The battery of our racing quadcopter rides on a flat cover, which also ties the tops of six posts together. Coordinates are from the craft's centre, nose toward −y.

Posts, 5 to 6 mm thick and tapped M3, stand at (±15.25, −42), (±13, 25.5) and (±9.5, 66). The 180 g pack lies on a glued rubber pad from about y = −16 to 49 and presses with 14 N in hard turns.

At the nose a camera tilts about a crosswise axis at y = −48.5, 11.5 mm below the cover. Tilted 65° up, its round-ended filter, 11.8 mm wide, rises through the cover's level and reaches back to y = −42. At the tail two 3.4 mm battery leads and a thin receiver lead come up between the last posts.

Keep it light. Yearly need: 1,500.

A flat cover with one modest load suits 2 mm phenolic laminate, cut on a router. The outline follows the posts: 39 mm wide at the front screws, 29 mm along the waist, and narrower at the tail.

The nose has a round-bottomed notch about 15 mm wide that reaches back to y = −40, so the filter's round end swings through. A second notch at the tail, 11 mm deep and widening outward, passes the leads, which can be laid in from behind.

Windows lighten the plate. The largest is 18 mm wide and takes in the midpoint between the front and middle posts, the worst place for bending. With all 14 N there, M = 14 × 67.5 / 4 = 236 N mm on 11.2 mm of remaining width: 236 / (11.2 × 2² / 6) = 32 MPa. That is about a third of what the laminate bears, and the pad spreads the load further.

The model, in build123d:

```python
"""Top plate."""

from math import radians, sin, tan
from build123d import *

PLATE_T = 2
M3_CLEAR = 3.2
FRONT_POST, MIDDLE_POST, REAR_POST = (15.25, -42), (13, 25.5), (9.5, 66)
TOP_OUTLINE = [(0, -40, 0), (7.6, -40, 7.5), (7.8, -49.5, 8), (9.4, -54.6, 1), (14, -55.8, 1), (20.2, -42.5, 4), (14.4, -35.5, 6),
               (14.4, -25, 3), (15.4, -23, 2), (15.4, -19, 2), (14.6, -17, 3), (14.6, 21.5, 3), (16.8, 25.5, 3), (14.4, 29.5, 3),
               (12.6, 69.4, 3.2), (6.8, 69.4, 3), (2.8, 58.2, 3), (0, 58.2, 0)]
CROWN = [(0, -28.5, 0.8), (3, -20, 1), (7.8, -23.8, 0.8), (7, -16.5, 1.5)]
WINDOW = [(0, -8.3, 0), (3.5, -8.3, 3), (9, -12.2, 1.2), (9, -5.5, 2), (7, -2.5, 1.5), (7, 4.5, 1.5), (9, 7.5, 2), (9, 14.2, 1.2), (3.5, 10.3, 3), (0, 10.3, 0)]
FRONT_TRIANGLE = [(0, 13.8, 1), (5.6, 25.6, 0.8), (0, 24.8, 6)]
REAR_TRIANGLE = [(0, 31, 6), (5.6, 30.2, 0.8), (0, 42, 1)]
TAIL_WINDOW = [(10.6, 32.5, 0.8), (8.4, 59, 0.8), (2.2, 47.5, 0.8)]


def shape(corners):
    """A sketch through corners (x, y) or (x, y, radius)."""
    if sum(a[0] * b[1] - b[0] * a[1] for a, b in zip(corners, corners[1:] + corners[:1])) < 0:
        corners = corners[::-1]
    points, bends = [Vector(c[:2]) for c in corners], []
    for k, (p, corner) in enumerate(zip(points, corners)):
        back, on = (points[k - 1] - p).normalized(), (points[(k + 1) % len(points)] - p).normalized()
        r, half = sum(corner[2:]), radians(back.get_angle(on)) / 2
        bends.append((p + back * r / tan(half), p + (back + on).normalized() * (r / sin(half) - r), p + on * r / tan(half)) if r else (p,))
    edges = []
    for bend, following in zip(bends, bends[1:] + bends[:1]):
        edges += [Edge.make_three_point_arc(*bend)] if len(bend) == 3 else []
        edges += [Edge.make_line(bend[-1], following[0])] if (following[0] - bend[-1]).length > 1e-6 else []
    return Sketch([Face(Wire(edges))])


def both_sides(half):
    """The corners of a half outline and their images across x = 0."""
    kept = [c for c in half if c[0] or c[2]]
    return kept + [(-x, y, r) for x, y, r in kept[::-1] if x]


def pair(place):
    return [(place[0], place[1]), (-place[0], place[1])]


POSTS = pair(FRONT_POST) + pair(MIDDLE_POST) + pair(REAR_POST)

with BuildPart() as plate:
    with BuildSketch():
        add(shape(both_sides(TOP_OUTLINE)))
        for window in (CROWN, WINDOW, FRONT_TRIANGLE, REAR_TRIANGLE):
            add(shape(both_sides(window)), mode=Mode.SUBTRACT)
        for side in (1, -1):
            add(shape([(side * x, y, r) for x, y, r in TAIL_WINDOW]), mode=Mode.SUBTRACT)
    extrude(amount=PLATE_T)
    with Locations(*POSTS):
        Hole(M3_CLEAR / 2)

result = plate.part
```
